The side plate of a sweeping robot has openings through which a drive belt is changed and tensioned. In service they must be shut.

- Datum: the wheel axle on the plate's outer face; y rearward, z up from the floor, axle at (0, 100).
- Openings: a 40 mm hole at (6, 262) with four 12 mm holes 33 mm above, below, ahead and behind; and a bay, open at the bottom, from y = 62 to about 200 below z = 205.
- At work with new bristles, the belt reaches down to z = 51, and with worn ones to z = 29. It meets the lower pulley 23 mm above its lowest point.
- A steel fence surrounds the belt and sinks with it. Round the lower pulley it stands at most 5 mm from the belt. It is open outboard, and its rim lies 8 mm inboard of the plate's outer face, at the rear 11.5 mm.
- The wheel's screw heads turn 3.8 mm outboard of the plate, within 85 mm of the axle; the tyre's radius is 100 mm.
- A battery window above z = 314 stays free.
- No gap may pass a 12 mm finger.
- It must come off with a hand tool.
- 1,500 a year.

Only 3.8 mm separates the side plate from the turning screw heads, so the cover is flat sheet without flanges. Mild steel of 1.9 mm leaves as much again for running clearance. It is cut by laser, tumbled so that the edges don't cut hands, and painted.

The outline covers the belt hole and the open bay, and its foot at z = 45 lies below the belt at work. From below, the slots between fence and cover are 8 and 11.5 mm wide, too narrow for a finger. As the bristles wear, the belt sinks past that edge, by up to 45 - 29 = 16 mm. Its side and the pulley's face then run bare there and can graze a finger, but the gap between belt and fence is 5 mm at most, and the point where the belt runs onto the pulley stays behind the cover, at z = 29 + 23 = 52 or higher. At the front it ends at y = -27 and leaves a 6 mm sliver of one 12 mm hole open, too narrow for a finger. The top edge at z = 304 stays clear of the battery window.

Three M4 screws hold it. They sit at (-15, 218), (90, 290) and (212, 150), all more than 100 mm from the axle, because a head under the wheel would use up the clearance.

The part in build123d (millimetres):

```python
"""Belt cover."""

from build123d import *

CLEAR = {2.5: 2.9, 3: 3.4, 4: 4.5, 5: 5.5, 6: 6.6, 8: 9}  # clearance holes; a hole of the thread's own size is tapped


def outline(points, radius=0):
    """A polygon with rounded corners; a third number is that corner's own radius."""
    area = sum(a[0] * b[1] - a[1] * b[0] for a, b in zip(points, [*points[1:], points[0]]))
    with BuildSketch(mode=Mode.PRIVATE) as face:
        Polygon(*[p[:2] for p in (points if area > 0 else points[::-1])], align=None)
        for p in points:
            if corner := p[2] if len(p) > 2 else radius:
                fillet(face.vertices().sort_by_distance(p[:2])[0], corner)
    return face.sketch


def holes(points, diameter):
    """Round holes in the sketch that is being drawn."""
    with Locations(*points):
        Circle(diameter / 2, mode=Mode.SUBTRACT)


THIN = 1.9
BELT_COVER = [(-27, 206), (45, 190), (45, 45), (180, 45), (224, 110), (224, 200), (100, 304), (-27, 304)]
BELT_COVER_SCREWS = [(-15, 218), (90, 290), (212, 150)]

with BuildPart() as cover:
    with BuildSketch(Plane.YZ):
        add(outline(BELT_COVER, 10))
        holes(BELT_COVER_SCREWS, CLEAR[4])
    extrude(amount=THIN)

result = cover.part
```
